Please design the cover that closes the left side of a power supply cage, 199 mm deep. Take x inward from the cage's left outer face, y from the front, and heights from mid-height.

It fits between the cage's floor and roof, whose inner faces are 84.18 mm apart. Both are 0.91 mm thick and have countersunk M3 holes at x 4.6, y 50 and 172. Those screws are put in from above and below, when nobody can reach inside any more.

A bracket lies against the outside, with M3 threads at y 11, 25.5 mm above and below the middle. Its screws come from inside, before the cover is fitted. It can pass 75 N fore and aft into the cover.

Inside, a partition's face stands at x 7.48. Its own tabs lie on the floor and roof at y 23 to 37 and 143 to 157. Dry indoor air; 10,000 a year.

Nobody can hold a nut once this cover is on, so it has to bring its own threads. It is stamped from 0.91 mm galvanised steel, with four tabs folded inward to lie against the floor and roof.

Each tab is 14 mm wide and 7.3 mm long, which stops 0.18 mm short of the partition. They sit at y 50 and 172, clear of the partition's tabs. Plain sheet would hold less than two turns of M3, so the die draws a 0.8 mm collar at each hole. That makes 1.7 mm of thread, or three turns.

Two countersunk holes near the front take the bracket's screws from inside. The 75 N runs along the plane of the sheet, where the cover is stiff. Reliefs of 1 mm beside each tab keep the folds from tearing the edge.

CAD program (FreeCAD, mm):

```python
"""Side cover.

x runs from the cage's middle, so its left outer face is at x = -75; y runs from the front.
z runs from the lower edge of the bracket under the cage, so mid-height is at z = 50.
"""

import math

import FreeCAD as App
import Part
from FreeCAD import Vector

THICK = 0.91
BEND, RELIEF = 0.8, 1  # inside radius in thicknesses; width of a bend relief
COLLAR = {"tap": 3, "h": 0.8}  # three threads
COUNTERSINK = {"d": 4.8, "hole": 3.7}
CAGE_W, CAGE_H, CAGE_D = 150, 86, 199  # PS/2 section
FLANGE_UP = 7  # top and bottom brackets
MID = FLANGE_UP + CAGE_H / 2
WALL, FLOOR, ROOF = CAGE_W / 2 - THICK, FLANGE_UP + THICK, FLANGE_UP + CAGE_H - THICK  # inner faces
TAB_W = 14
TAB_L = 7.3
TAB_SCREW = 4.6
COVER_TABS = (50, 172)
FOOT_SCREW = 11
SIDE_SCREWS = 25.5


def tab_point(x, z):
    return Vector(x - CAGE_W / 2, -TAB_W / 2, z + FLOOR)


def bend_point(radius):
    """Middle of a bend's arc."""
    d = outer - radius * math.sqrt(0.5)
    return tab_point(d, d)


# Bottom tab at y = 0, bent from the sheet
outer = (BEND + 1) * THICK
profile = Part.Wire([
    Part.Arc(tab_point(0, outer), bend_point(outer), tab_point(outer, 0)).toShape(),
    Part.makePolygon([
        tab_point(outer, 0),
        tab_point(TAB_L, 0),
        tab_point(TAB_L, THICK),
        tab_point(outer, THICK),
    ]),
    Part.Arc(tab_point(outer, THICK), bend_point(BEND * THICK), tab_point(THICK, outer)).toShape(),
    Part.makePolygon([
        tab_point(THICK, outer),
        tab_point(THICK, 3 * THICK),
        tab_point(0, 3 * THICK),
        tab_point(0, outer),
    ]),
])
tab = Part.Face(profile).extrude(Vector(0, TAB_W, 0))

# The tapped collar that the tab's screw enters
screw = Vector(TAB_SCREW - CAGE_W / 2, 0, FLOOR + THICK + COLLAR["h"])
down = Vector(0, 0, -1)
collar = Part.makeCylinder((COLLAR["tap"] + THICK) / 2, COLLAR["h"], screw, down)
tap = Part.makeCylinder(COLLAR["tap"] / 2, COLLAR["h"] + 2 * THICK, screw, down)
tab = tab.fuse(collar).cut(tap)

# Bend relief at each end of the tab
relief = Part.makeBox(
    THICK,
    TAB_W + 2 * RELIEF,
    (BEND + 1.5) * THICK,
    Vector(-CAGE_W / 2, -TAB_W / 2 - RELIEF, FLOOR),
)

cover = Part.makeBox(THICK, CAGE_D, ROOF - FLOOR, Vector(-CAGE_W / 2, 0, FLOOR))
middle, up = Vector(0, 0, MID), Vector(0, 0, 1)
for y in COVER_TABS:
    for cutter, flange in (
        (relief, tab),
        (relief.mirror(middle, up), tab.mirror(middle, up)),
    ):
        cover = cover.cut(cutter.translated(Vector(0, y, 0))).fuse(flange.translated(Vector(0, y, 0)))
cover = cover.removeSplitter()

# Countersinks in the inner face
outward = Vector(-1, 0, 0)
for s in (-1, 1):
    centre = Vector(-WALL, FOOT_SCREW, MID + s * SIDE_SCREWS)
    hole = Part.makeCylinder(COUNTERSINK["hole"] / 2, 2 * THICK, centre, outward)
    sink = Part.makeCone(COUNTERSINK["d"] / 2, 0, COUNTERSINK["d"] / 2, centre, outward)
    cover = cover.cut(hole).cut(sink)

result = cover
Part.show(result)
```
